Please draw the shaft that carries a servo's horn. Take zero at the top face of the output wheel, on which the shaft stands.

Downward, the wheel has a hexagon hole 5.2 mm across flats, the corner toward +X cut back, 1.5 mm deep. Under the hole a 4×9×2.5 ball bearing lies from -1.6 to -4.1 mm, and the shaft must not touch its inner ring. From below, a D-shaped sensor coupler enters the shaft's end: 2.82 mm wide, flat toward +Y and 1.25 mm from the axis, reaching up to 0.25 mm. It must be gripped across its width and free to slide 0.1 mm each way toward and from the flat.

Upward, a 6×10×3 ball bearing lies from 1.8 to 4.8 mm, and the case's hole is 6.4 mm up to 5.5 mm. Above that comes the horn: standard 25-tooth spline, 5.9 over 5.3 mm, 90° vees, M2.5 central screw, top at 9.6 mm. A gear's tip runs 3.42 mm from the axis between 0.2 and 1.7 mm.

The horn pulls 67 N at the very top, with 0.67 N m. 2,000 a year.

The smallest section is the neck under the spline, 5.2 mm with the M2.5 thread inside. There 67 N × 4.2 mm bends it at about 22 MPa, and 0.67 N m twists it at about 26 MPa. Free-cutting brass C360 is strong enough for that, and it turns and broaches easily.

The neck is 0.1 mm smaller than the spline's root, so the broached vees run out into it.

A 6.6 mm collar stands on the wheel and carries the bearing's inner ring at 1.8 mm. It passes the gear beside it by 0.12 mm. The journal is 5.99 mm, to slide into the bearing, and the 5.9 mm spline passes through the bearing too.

The foot is a milled hexagon 5.24 mm across flats, a 0.04 mm press in the wheel, with the matching corner cut back so it fits one way only. Its broached D socket is 2.8 mm wide, 0.02 mm tighter than the coupler, and leaves 0.1 mm each way in the other direction.

The part in CadQuery (millimetres):

```python
"""Output shaft. The collar's underside, which bears on the wheel, on z = 0."""

import math
import cadquery as cq

EDGE = 0.3
SMALL_EDGE = 0.2
SPLINE_TEETH, SPLINE_D, SPLINE_ROOT_D, SPLINE_VEE, SPLINE_LAND = 25, 5.9, 5.3, 90, 0.08
SPLINE_Z, SPLINE_TOP, SPLINE_EDGE = 30.2, 33.7, 0.4
NECK_D, NECK_L = 5.2, 0.7  # the vees run out into it
HORN_THREAD, HORN_PITCH, HORN_DEPTH, HORN_DRILL_DEPTH = 2.5, 0.45, 5, 6.2
UPPER_BEARING, UPPER_BEARING_Z = (6, 10, 3), 25.9  # MR106ZZ: bore, outside, width
LOWER_BEARING, LOWER_BEARING_Z = (4, 9, 2.5), 20  # 684
SLIP = 0.01  # off the journals that slide into the bearings
RELIEF = 0.1
JOURNAL_TOP = SPLINE_Z - NECK_L - (UPPER_BEARING[0] - SLIP - NECK_D) / 2
OUTPUT_WHEEL_TOP = 24.1
COLLAR_D, FOOT_AF, FOOT_PRESS = 6.6, 5.2, 0.04
FOOT_L = OUTPUT_WHEEL_TOP - LOWER_BEARING_Z - LOWER_BEARING[2] - RELIEF
SOCKET_WIDTH, SOCKET_FLAT, SOCKET_DEPTH, SOCKET_PILOT, SOCKET_DRILL_DEPTH = 2.8, 1.35, 2, 2.7, 2.6
COUPLER_SLIDE = 0.1


def spline_vee():
    """The corners of the spline's groove on +X, from one land round the root to the next."""
    half = math.pi / SPLINE_TEETH - SPLINE_LAND / SPLINE_D
    x, y, slope = SPLINE_D / 2 * math.cos(half), SPLINE_D / 2 * math.sin(half), math.tan(math.radians(SPLINE_VEE / 2))
    flank = [(r, y + (r - x) * slope) for r in (SPLINE_D / 2, SPLINE_ROOT_D / 2)]
    return [*((r, -w) for r, w in flank), *reversed(flank)]


def foot_corners(across):
    """A hexagon with its corner on +X cut back to the flats' radius."""
    corner_r = across / math.sqrt(3)
    cut = across / 2 * math.tan(math.radians(15))
    return [(across / 2, cut), *((corner_r * math.cos(k * math.pi / 3), corner_r * math.sin(k * math.pi / 3)) for k in range(1, 6)), (across / 2, -cut)]


def dee(width, centre, flat, z=0):
    """Half round toward -y, about that centre, and square toward +y, up to the flat."""
    return (
        cq.Workplane("XY", origin=(0, 0, z))
        .moveTo(width / 2, centre)
        .lineTo(width / 2, flat)
        .lineTo(-width / 2, flat)
        .lineTo(-width / 2, centre)
        .threePointArc((0, centre - width / 2), (width / 2, centre))
        .close()
    )


collar, journal, spline, top = (z - OUTPUT_WHEEL_TOP for z in (UPPER_BEARING_Z, JOURNAL_TOP, SPLINE_Z, SPLINE_TOP))
journal_r, spline_r = (UPPER_BEARING[0] - SLIP) / 2, SPLINE_D / 2
shaft = (
    cq.Workplane("XZ")
    .polyline([
        (0, 0), (COLLAR_D / 2, 0), (COLLAR_D / 2, collar), (journal_r, collar), (journal_r, journal),
        (NECK_D / 2, spline - NECK_L), (NECK_D / 2, spline), (spline_r, spline),
        (spline_r, top - SPLINE_EDGE), (spline_r - SPLINE_EDGE, top), (0, top),
    ])
    .close()
    .revolve(360, (0, 0, 0), (0, 1, 0))
)
vee = cq.Wire.makePolygon([cq.Vector(x, y, 0) for x, y in spline_vee()], close=True)
grooves = (
    cq.Workplane("XY", origin=(0, 0, spline))
    .polarArray(0, 0, 360, SPLINE_TEETH)
    .eachpoint(lambda loc: vee.moved(loc), True)
    .extrude(top - spline)
)
shaft = (
    shaft.cut(grooves)
    .faces(">Z").workplane()
    .cskHole(HORN_THREAD, HORN_THREAD + 2 * SMALL_EDGE, 90, HORN_DEPTH)
    .faces(">Z").workplane()
    .hole(HORN_THREAD - HORN_PITCH, HORN_DRILL_DEPTH)
)

# hexagon foot for the wheel, with a socket in it for the sensor's coupler
foot = (
    cq.Workplane("XY")
    .polyline(foot_corners(FOOT_AF + FOOT_PRESS))
    .close()
    .extrude(-FOOT_L)
    .faces("<Z").edges().chamfer(EDGE)
)
shaft = (
    shaft.union(foot)
    .faces("<Z").workplane()
    .cskHole(SOCKET_PILOT, SOCKET_WIDTH + 2 * EDGE, 90, SOCKET_DRILL_DEPTH)
    .cut(dee(SOCKET_WIDTH, -COUPLER_SLIDE, SOCKET_FLAT, -FOOT_L).extrude(SOCKET_DEPTH))
)

result = shaft
```
